Cleaners take a small control box off a machine's handlebar by undoing one screw with their fingers. The screw needs something to turn it by.
- Screw: a standard M5 x 20 hexagon bolt, 8 mm across the flats. It must turn with this part and never come loose from it.
- When the bolt is home, its tip stands on the floor of a 3 mm deep hole in a peg on the handlebar, and the underside of its head is 8 mm above the box's flat back. This part must not touch the box then.
- It takes 4.5 turns to free the box. Hands may be wet or gloved.
- Torque: about 0.5 N m by hand.
- Room: a circle of 30 mm radius round the bolt, up to 40 mm above the box.
- Cleaning agents, indoors.
- Volume: 600 a year.

Wet gloves need a broad grip, so the part is a wing 49 mm wide near its foot, 32 mm high and 12 mm thick. At 20 mm from the axis, 0.5 N m takes only about 25 N. Two wings of unequal shape rise beside a dip over the bolt, and their upper corners are rounded by 3 to 5 mm. The two corners at the foot stand out furthest, and would catch a glove if they were sharp, so they are rounded by 3 mm.

At this number a mould isn't worth its cost. The piece is printed in PA12 powder, which is tough and resists cleaning agents.

A hexagonal pocket, 8.2 mm across its flats, takes the bolt's head from the outside and turns it. The pocket leaves 1.9 mm of wall on each side. The bolt is bonded in, so it can't drop out when the box is off.

Below the head there are 7 mm of material with a 5.3 mm hole. As the head sits 8 mm above the box, the wing's foot stops 1 mm short of it, and the bolt's tip does the locking.

The part in build123d (millimetres):

```python
"""Box tab. The wing of the screw that frees the box from the handlebar; a hexagon bolt is bonded into it.
The origin is on the bolt's axis at the wing's foot, 1 above the box's back; y runs away from the box."""

import math
from build123d import *

CUT = Mode.SUBTRACT


def sin(a):
    return math.sin(math.radians(a))


def tan(a):
    return math.tan(math.radians(a))


def facing(origin, normal, x=None):
    """A place whose z looks along normal."""
    return Plane(origin, x_dir=x, z_dir=normal).location


def upright(y):
    """The sketch plane (x, z) at y; it looks toward -y, here toward the box."""
    return Plane.XZ.offset(-y)


BOX_Y = (-28, 19)
PEG = (20, 26)
CATCH_DEPTH = 3


def outline(corners):
    """A face from corners (x, y) or (x, y, radius)."""
    edges, ends = [], []
    for before, corner, after in zip([corners[-1], *corners], corners, [*corners[1:], corners[0]]):
        here, radius = Vector(corner[:2]), corner[2] if len(corner) > 2 else 0
        a, b = (Vector(before[:2]) - here).normalized(), (Vector(after[:2]) - here).normalized()
        half = a.get_angle(b) / 2
        ends.append([here + way * radius / tan(half) for way in (a, b)] if radius else [here, here])
        edges.append(radius and Edge.make_three_point_arc(ends[-1][0], here + (a + b).normalized() * (radius / sin(half) - radius), ends[-1][1]))
    lines = [Edge.make_line(a[1], b[0]) if (a[1] - b[0]).length > 1e-6 else 0 for a, b in zip(ends, [*ends[1:], ends[0]])]
    face = Face(Wire([e for pair in zip(edges, lines) for e in pair if e]))
    return face if face.normal_at().Z > 0 else -face


def peg(place, d, z0, z1, angle=0):
    """A cylinder along a place's z; with an angle it narrows from z0 to z1."""
    plane = Plane(place * Location((0, 0, z0), (180 * (z1 < z0), 0, 0)))
    return Solid.make_cone(d / 2, d / 2 - abs(z1 - z0) * tan(angle), abs(z1 - z0), plane) if angle else Solid.make_cylinder(d / 2, abs(z1 - z0), plane)


def bore(places, d, z0, z1, angle=0):
    """Holes in the part that is being built."""
    add([peg(place, d, z0, z1, angle) for place in places], mode=CUT)


CATCH_HEAD = PEG[0] / 2 - CATCH_DEPTH + 20 - BOX_Y[1]
FLATS = {2.5: 5, 3: 5.5, 4: 7, 5: 8, 6: 10, 8: 13, 10: 16, 16: 19, 22: 27}  # across the flats of a nut or a bolt's head, by thread; 16 and 22 are panel nuts

with BuildPart() as tab:
    extrude(outline([(-25, 0, 3), (25, 0, 3), (21, 32, 5), (7, 32, 5), (2, 20, 3), (-4, 31, 3), (-17, 31, 4)]), amount=6, both=True)
    with BuildSketch(upright(CATCH_HEAD - 1)):
        RegularPolygon(FLATS[5] / 2 + 0.1, 6, major_radius=False)
    extrude(amount=-30, mode=CUT)
    bore([facing((0, 0, 0), (0, 1, 0))], 5.3, 0, CATCH_HEAD)

result = tab.part
```
